In a pipette's volume counter, each wheel must move the next by a tenth of a turn, once per turn. This small gear passes on that movement, and locks the next wheel for the rest of the turn.

It runs loose on a fixed 2 mm steel pin, 9.8 mm from the wheels' axis. Take heights from the top of the lower wheel's smooth rim, which is 14.96 mm across. Two carry teeth stand 1.4 mm above that rim, and between them the rim has a notch one tooth wide and 1.5 mm deep. The rim's top edge has a bevel 0.8 mm wide and 0.5 mm high, over which the gear climbs back if it sinks into the notch during a carry. The upper wheel's 20 teeth lie between 1.5 and 3.1 mm; directly above them is a full rim that the gear must stay under. All teeth are module 0.7, and the wheels are acetal.

Loads are those of light dialling by hand, in air that can hold water and ethanol vapour. There are two in each pipette, so 16,000 a year.

Two carry teeth must turn this gear by an amount that leaves it locked again. With eight teeth, two of them make a quarter turn. At module 0.7 that also fits the 9.8 mm centre distance: 0.7 x (20 + 8) / 2.

Four teeth are 4.2 mm tall, and the four between them are 2.9 mm. The tall ones hang down beside the lower wheel's rim, and two of them straddle it, which blocks rotation. The short tooth between them stays on top of the rim, where the carry teeth can catch it. After each quarter turn the pattern is the same. The tall teeth reach 1.3 mm lower than the short ones, so they pass through the 1.5 mm notch.

It is injection moulded in PA6, because nylon on acetal wears less than acetal on itself. Nylon swells with moisture, so the mesh has 0.24 mm of backlash. The bore is 2.1 mm, loose on the pin, and about 0.9 mm of material remains between it and the tooth roots.

The part in CadQuery (millimetres):

```python
"""Pinion. Every second tooth is short, and rides on the lower wheel's rim between carries.

Z = 0 is the underside of the short teeth, drawn 0.1 mm above the top of that rim.
"""

from math import acos, cos, degrees, pi, radians, sin, tan
import cadquery as cq

MODULE = 0.7
PINION_TEETH = 8
BACKLASH = 0.24
PINION_R = 3.5
GEAR_H = 1.6
CARRY_H = 1.4
NOTCH_H = 1.5
PIN_D = 2


def polar(r, angle, x=0, y=0):
    return x + r * cos(radians(angle)), y + r * sin(radians(angle))


def gear(teeth, root, tip, start, every=1):
    """Involute teeth, the first at the angle start; with every = 2 each second one is left out."""
    pitch, step = MODULE * teeth / 2, 360 / teeth * every
    base = pitch * cos(radians(20))
    involute = lambda r: tan(a := acos(base / r)) - a
    flank = [(r, degrees((pi * MODULE - BACKLASH) / 4 / pitch + involute(pitch) - involute(r))) for r in (base, (base + tip) / 2, tip)]
    (_, foot), (middle, half), (_, land) = flank
    outline = cq.Workplane("XY").moveTo(*polar(root, start - foot))
    for at in (start + k * step for k in range(teeth // every)):
        outline = (
            outline.lineTo(*polar(base, at - foot))
            .threePointArc(polar(middle, at - half), polar(tip, at - land))
            .threePointArc(polar(tip, at), polar(tip, at + land))
            .threePointArc(polar(middle, at + half), polar(base, at + foot))
            .lineTo(*polar(root, at + foot))
            .threePointArc(polar(root, at + step / 2), polar(root, at + step - foot))
        )
    return outline.close()


root = MODULE * (PINION_TEETH / 2 - 1.15)
result = (
    gear(PINION_TEETH, root, PINION_R, 0)
    .extrude(CARRY_H + GEAR_H - 0.1)
    .union(gear(PINION_TEETH, root, PINION_R, 360 / PINION_TEETH, 2).extrude(0.2 - NOTCH_H))
    .faces(">Z")
    .workplane()
    .hole(PIN_D + 0.1)
)
```
